A robot's removable side panel drops on to its deck and is located there by steel pins. This part joins one pin to the panel.

Datum: the pin's axis at the deck's top face.
- Pin: 4 mm across, 12 long, pointing down through a slot in the 2.3 mm deck.
- Panel: its inner face is 15.7 mm outboard at height 10.5, and leans out 1.5° as it rises.
- A 5 mm thick flange runs along the panel's lower edge, from height 5.5 to 10.5. It reaches inward to 5 mm from the datum.
- Load: a 200 N sideways push on the panel may come on one pin.
- Inside the body; warm in the sun.
- 240 a year.

The lug has to get from the panel to a pin that stands inboard of the flange, so it steps over it. An upper block lies on the flange and against the panel, with 33 × 24 mm of face for adhesive. From it a foot 11.5 mm thick comes down on the deck, 0.5 mm clear of the flange's edge.

The push bends the foot most at the step: 200 N × 11.6 mm / 529 mm³ = 4.4 MPa, little for ASA. It is printed on its side, so the layers run along the load from panel to pin and aren't pulled apart.

The pin is bonded 7 mm deep in a 4.1 mm hole. The 5 mm left reach right through the deck. The inboard face slopes back toward the panel above the foot, where the full depth isn't needed.

The model, in CadQuery:

```python
"""Peg lug. The brief's datum lies at x = 220, y = 0, z = 232.32; x points outboard and z up."""

import math
import cadquery as cq

SHEET = 2.28
PLATE = 7.94
DOWEL_HOLE, PEG_SUNK = 4.1, 7  # for 4 mm dowels, bonded in
WALL, GAP, BOND_LINE = 3, 0.8, 0.1  # shell wall, the gap between two shells, and room for adhesive
HALF_WIDTH = 243
SEAM_Z = 237
WAIST_FLANGE_X = 225
WAIST_FLANGE_T = 5
FOLD_Z, TUCK = 407, 1.5  # the sides lean in by this angle below this height
TYRE_D = 200
AXLE_Z = TYRE_D / 2
BLOCK_H = 25
BLOCK_FOOT = -7.9
BEAM_Z = AXLE_Z + BLOCK_FOOT + BLOCK_H
BEAM_TOP = BEAM_Z + PLATE
MOUNT_H = 25
RAIL, BAR = 30, 20  # T-slot profiles 30 x 60 and 20 x 20
RAIL_Z = BEAM_TOP + MOUNT_H
CROSS_Z = RAIL_Z + 2 * RAIL
DECK_Z = CROSS_Z + BAR
DECK_TOP = DECK_Z + SHEET
LUG_X = 220


def bond_x(z):
    """The x of the lug's bonded face at that height, inside the shell wall."""
    lean = math.radians(TUCK)
    return HALF_WIDTH + (z - FOLD_Z) * math.tan(lean) - (WALL + BOND_LINE) / math.cos(lean)


x = LUG_X
width = 24
hole = DOWEL_HOLE
depth = PEG_SUNK

toe, ledge = WAIST_FLANGE_X - 0.5, SEAM_Z + GAP + WAIST_FLANGE_T
top = DECK_TOP + 44

lug = (
    cq.Workplane("XZ")
    .polyline([(x - 7, DECK_TOP), (toe, DECK_TOP), (toe, ledge), (bond_x(ledge), ledge), (bond_x(top), top),
               (LUG_X + 12, top), (x - 7, DECK_TOP + 14)])
    .close()
    .extrude(width / 2, both=True)
)
peg_hole = cq.Workplane("XY", origin=(x, 0, DECK_TOP)).circle(hole / 2).extrude(depth)

result = lug.cut(peg_hole)
```
